- Holds the main switch of a small mobile robot at the side of its deck, facing outward.
- Datum: the deck's lower side edge, midway along the switch; x inward, y along the edge, z down, mm.
- Switch: a snap-in rocker with a rim 31 x 25, long side along y. It takes panels of 0.8 to 3; above 1.5 its cut-out is 28.7 x 22. Body and tabs reach 26 inward.
- Deck: two M2.5 screws from above at x 14, y ±13.
- The floor lies 72 below the deck.
- A thumb presses with up to 20 N.
- 20 a year.

An upright panel under a flat deck is an angle with one bend: 1.9 mm aluminium 5052-H32, laser cut, bent and black anodised. The thickness lies within the switch's 0.8 to 3 mm, and the cut-out is the longer one, 28.7 x 22 mm.

I centre the switch 23 mm below the deck. Its rim then begins at 10.5 mm, clear of the bend, and its body passes under the screw ends. The panel is 42 mm long and 40 mm deep, which leaves 6.65 mm beside the cut-out and 6 mm below it, and 32 mm to the floor.

A thumb's 20 N bends the two side strips most at the cut-out's upper edge, 11 mm above its centre: 220 N mm on 13.3 mm of width, or 27 MPa. That is far below yield, and the panel doesn't give noticeably.

The base reaches 22 mm inward and carries two self-clinching nuts, so the screws go in from above without a second tool.

CAD program (build123d, mm):

```python
"""Switch bracket.

The origin is the brief's datum and z points down, but x points outward: the base reaches to -x.
"""

from build123d import *

SIDES = (1, -1)  # the two of a pair, either side of its centre
T = 1.9  # the stock sheet nearest to 2 mm
BEND_R = T  # inside radius
CORNER_R = 3
CLINCH_HOLE = 4.2
SWITCH_DOWN = 23
PANEL_L = 42
PANEL_H = 40
PANEL_BASE = 22
PANEL_NUTS_IN = 14
PANEL_NUTS_APART = 26
SWITCH_CUT_L = 28.5
SWITCH_CUT_W = 22
SWITCH_EASE = 0.2  # its cut-out is longer in sheet over 1.5


def pair_of(centre, x, y=0):
    return [(centre[0] + s * x / 2, centre[1] + s * y / 2) for s in SIDES]


PANEL_HOLES = pair_of((-PANEL_NUTS_IN, 0), 0, PANEL_NUTS_APART)


def bent_section(centre, width, height):
    """A closed ring of sheet with these outer sizes; a bent piece is a part of it."""
    with BuildSketch() as ring:
        with Locations(centre):
            RectangleRounded(width, height, BEND_R + T)
            RectangleRounded(width - 2 * T, height - 2 * T, BEND_R, mode=Mode.SUBTRACT)
    return ring.sketch


def small_angle(length, base, height, nuts, openings):
    """Its origin lies on its outer corner; nuts: centres in the base; openings: a sketch on the flange."""
    with BuildPart() as angle:
        extrude(Plane.XZ * bent_section((-base, height), 2 * base, 2 * height), amount=length / 2, both=True)
        with BuildSketch(Plane.YZ):  # outline of the flange
            RectangleRounded(length, 2 * height, CORNER_R)
            add(openings, mode=Mode.SUBTRACT)
        extrude(amount=-2 * base, mode=Mode.INTERSECT)
        with BuildSketch():  # outline of the base
            RectangleRounded(2 * base, length, CORNER_R)
            with Locations(*nuts):
                Circle(CLINCH_HOLE / 2, mode=Mode.SUBTRACT)
        extrude(amount=height, mode=Mode.INTERSECT)
    return angle.part


with BuildSketch() as cut_out:
    with Locations((0, SWITCH_DOWN)):
        Rectangle(SWITCH_CUT_L + SWITCH_EASE, SWITCH_CUT_W)

result = small_angle(PANEL_L, PANEL_BASE, PANEL_H, PANEL_HOLES, cut_out.sketch)
```
